This plate closes the bottom of a tow-pin lifting unit and locates everything that stands in it. We need 500 a year, for dusty indoor use.

Datum: centre of the top face, x along the unit.
- Two 8 mm end walls stand on it, centred at x = ±76, with outer faces at ±80. Their lower edges have M4 threads at y = -32, 0 and 32, and 4.1 mm locating holes, 8 deep, at y = ±22.
- Two side plates rest on it; their outer faces are at y = ±53.
- Upright rods, each with an M4 thread in its foot, must be located at (-16, ±30), 8 mm thick, and at (0, 0), 12 mm thick.
- A spring pushes down round the middle rod with 49 N.
- A carriage above has an M5 thread at (-22, 0) that must be reached from below during assembly.
- The underside lies flat on the vehicle floor, at most 6 mm below the datum.

Everything must be located from one face, and nothing may stand out underneath. I take 5 mm S235, laser-cut to 160 x 106 mm, then milled, with powder coat against rust.

Four dowel holes of 3.97 mm hold 4 mm dowels by press fit; the walls slip over them. The rods stand in pockets 1.5 mm deep and 0.1 mm wider than the rods. Pockets and dowel holes are cut in one set-up, so rods and walls agree. Both are masked before powder coating: a coat of 0.08 mm on each wall would narrow an 8.1 mm pocket to 7.94 mm, and its rod would not go in.

Underneath, the rod screws are countersunk to 9 mm. The six wall screws sit in recesses 2.5 mm deep, which leaves 2.5 mm under each head. These screws are only 4 mm from the plate's ends, so a round 9 mm seat would break out and leave thin horns. The recesses therefore run out through the edge as open slots.

A 5.5 mm hole at (-22, 0) lets an M5 service screw reach the carriage.

The model, in build123d:

```python
"""Base plate. z = 0 is the underside; the brief's datum, the centre of the top face, is at z = 5."""

import math
from build123d import *

CLEAR = {3: 3.4, 4: 4.5, 5: 5.5, 6: 6.6}
EDGE = 0.4  # broken edges
BOX_L = 160
BOX_W = 106
PLATE_T, BASE_T = 8, 5
WALL_X = (BOX_L - PLATE_T) / 2
END_SCREW_YS = (-32, 0, 32)
DOWEL_YS = (-22, 22)
DOWEL_PRESS = 3.97
RECESS_W, RECESS_DEPTH = 9, 2.5  # for the screw heads under the base
ROD_D, RODS = 8, [(-16, -30), (-16, 30)]
ROD_PLAY = 0.1
BASE_POCKET = 1.5
SPRING_ROD_D = 12
CSK_D = 9  # ISO 10642 M4
HOLD_DOWN = (-22, 0)  # a service screw M5 through the base holds the carriage down against the spring while the unit is built or opened
UP = (Align.CENTER, Align.CENTER, Align.MIN)
BASE_SCREWS = [(x, y) for x in (-WALL_X, WALL_X) for y in END_SCREW_YS]
BASE_DOWELS = [(x, y) for x in (-WALL_X, WALL_X) for y in DOWEL_YS]


def drill_through(places, d):
    with Locations(*places):
        Hole(d / 2)


with BuildPart() as base:
    Box(BOX_L, BOX_W, BASE_T, align=UP)
    drill_through(BASE_SCREWS + RODS + [(0, 0)], CLEAR[4])
    drill_through(BASE_DOWELS, DOWEL_PRESS)
    drill_through([HOLD_DOWN], CLEAR[5])
    with BuildSketch():
        for x, y in BASE_SCREWS:
            SlotCenterPoint((math.copysign(BOX_L / 2, x), y), (x, y), RECESS_W)
    extrude(amount=RECESS_DEPTH, mode=Mode.SUBTRACT)
    with BuildSketch(Plane.XY.offset(BASE_T)):
        Circle((SPRING_ROD_D + ROD_PLAY) / 2)
        with Locations(*RODS):
            Circle((ROD_D + ROD_PLAY) / 2)
    extrude(amount=-BASE_POCKET, mode=Mode.SUBTRACT)
    chamfer([wire.edge() for wire in base.faces().sort_by(Axis.Z)[-1].inner_wires()], EDGE)
    with Locations(*RODS, (0, 0)):
        Cone(CSK_D / 2, 0, CSK_D / 2, align=UP, mode=Mode.SUBTRACT)

result = base.part
```
